Behind a robot's elbow a sheet-steel box covers three motors. Its back is open, so that a fitter can reach the air, signal and earth connections. Please design the lid for it.

Seen from behind, measure across from the box's centre line (right is plus) and up from the elbow axis. The box runs from −82 to +82 mm across and from 54 to 230 mm up. Its lower right corner is cut off from (27, 54) to (82, 120).

Flanges inside the opening carry M4 nuts at (−45, 218), (45, 218), (−55, 66) and (5, 66). They lie flush with the box's rear edges.

The lid must be joined electrically to the earthed box, keep off dust and splashes, and stand a hand leaning on it. It moves with the arm, so keep it light and leave nothing for a sleeve or cable to catch on. 300 a year.

The box's flanges already hold the lid all along the top and bottom, so a flat sheet is enough; folded edges would only stand out and catch. I cut it by laser from 1.5 mm DC01. It weighs about 0.3 kg.

The outline follows the box, bevel included, so nothing overhangs. The corners are rounded by 3 mm, except the lower left one with 1 mm.

Four 4.5 mm holes meet the M4 nuts. That is half a millimetre of play, which takes up the bending tolerance of the box's flanges.

The blank is tumbled to take off the laser's burr, because fitters handle this piece often and powder is thin on a sharp edge. Then it is powder coated. The coat insulates, so toothed washers go under the screw heads and cut through it to the steel. That earths the lid without a wire to unplug.

CAD program (CadQuery, mm):

```python
"""Box lid."""

import math
import cadquery as cq

BOX_HALF = 82
BOX_LOW = 54
BOX_TOP = 230
BOX_T = 1.5
BOX_BEVEL = 50
BOX_BEVEL_Z = 120


def polar(r, angle):
    return r * math.cos(math.radians(angle)), r * math.sin(math.radians(angle))


BOX_INSIDE = BOX_HALF - BOX_T
LID_SCREWS = [(-45, 218), (45, 218), (-55, 66), (5, 66)]  # x across, y up from the elbow axis
BEVEL_COS, BEVEL_SIN = polar(1, BOX_BEVEL)
TRAY_RISE = (BOX_BEVEL_Z - BOX_LOW - BOX_T * (2 - BEVEL_COS)) / BEVEL_SIN
TRAY_EDGE = BOX_INSIDE + 0.3 - TRAY_RISE * BEVEL_COS - BOX_T * BEVEL_SIN

result = (
    cq.Workplane("XY")
    .polyline([
        (-BOX_HALF, BOX_LOW),
        (TRAY_EDGE + 1.4, BOX_LOW),
        (BOX_HALF, BOX_BEVEL_Z - 1),
        (BOX_HALF, BOX_TOP),
        (-BOX_HALF, BOX_TOP),
    ])
    .close()
    .extrude(BOX_T)
    .edges("|Z except (<X and <Y)")
    .fillet(3)
    .edges("|Z and <X and <Y")
    .fillet(1)
    .faces(">Z")
    .workplane(origin=(0, 0, 0))
    .pushPoints(LID_SCREWS)
    .hole(4.5)
)
```
